- Cross tie in a welded lifting deck: it joins the two sides and carries the middle panels.
- Datum: deck lowered; x from the middle, z from the wheel plane.
- Each side has an upright web with its inner face at x ±443.5, and above it a channel with its underside at z 185 and top at 189. The channel's inner leg, x 303 to 307, is slotted for the tie out to x 313.
- A 3 mm ledge lies on the tie with its underside at z 158; panels on it end at z 164. Both are slotted for the tie from x ±125 to ±303.
- Load: 4.1 kN down on each channel at x ±387, held up by the webs at ±449.5.
- Below: a shaft's top at z 110; its bearing housings, with their inner ends at x ±358 and up to z 125; frame plates from x ±360 to ±368, up to z 148.
- A sagging pallet needs the middle kept low.
- Quantity: 600 a year.

The load stands 62.5 mm inside its support, so the tie bends with 4.1 × 62.5 = 256 N m all the way across. A flat plate on edge is the simplest deep section for that, and laser cutting can give it every step its neighbours ask for. It is 8 mm S355, welded in.

Its lower edge is at z 116 between x ±356, which leaves 6 mm over the shaft, 2 mm beside its bearing housings and 4 mm beside the frame plates. Outside them it rises to z 151 to pass 3 mm above. The arms there are only 34 deep and are the weakest place: 256 N m / 1,541 mm³ = 166 MPa. The middle is 42 deep, up to the ledge, and sees 109 MPa.

From x ±125 the top edge slopes up from z 164 to 189 at x ±303. That adds depth on the way to the channels, and still stays under a pallet's sag. The four corners next to the frame plates have a radius of 4.

CAD program (CadQuery, mm):

```python
"""Mid tie, drawn flat: y here is the brief's z, and the thickness runs along z from 0."""

import cadquery as cq

SHOULDER_X = 358
CRANK_X = 406
CRANK_T = 33
ROOT_R = 1
ROLLER_W = 19
ROLLER_X = CRANK_X + CRANK_T + ROOT_R
SHOULDER_Z = 189
DISH_Z = 164
DISH_X, FLAT_X = 303, 125
BEAM_T = 4
PANEL_T = 3
BEAM_UNDER, LEDGE_Z = SHOULDER_Z - BEAM_T, DISH_Z - 2 * PANEL_T
TIE_T = 8
MID_TIE_Z = 116
TIE_ARM_Z = 151
TIE_SLOT_X = 313
WEB_T = 12
WEB_X = ROLLER_X + (ROLLER_W - WEB_T) / 2


def both_ways(points):
    """A half outline and its mirror image."""
    return [*points, *[(-x, y) for x, y in reversed(points)]]


def tie_outline(bottom):
    return both_ways([(SHOULDER_X - 2, bottom), (SHOULDER_X - 2, TIE_ARM_Z), (WEB_X, TIE_ARM_Z), (WEB_X, BEAM_UNDER), (TIE_SLOT_X - 0.2, BEAM_UNDER),
                      (TIE_SLOT_X - 0.2, SHOULDER_Z), (DISH_X, SHOULDER_Z), (FLAT_X, DISH_Z), (FLAT_X, LEDGE_Z)])


result = (
    cq.Workplane("XY")
    .polyline(tie_outline(MID_TIE_Z))
    .close()
    .extrude(TIE_T)
    .edges("|Z")
    .filter(lambda e: abs(abs(e.Center().x) - (SHOULDER_X - 2)) < 1e-4)
    .fillet(4)
)
```
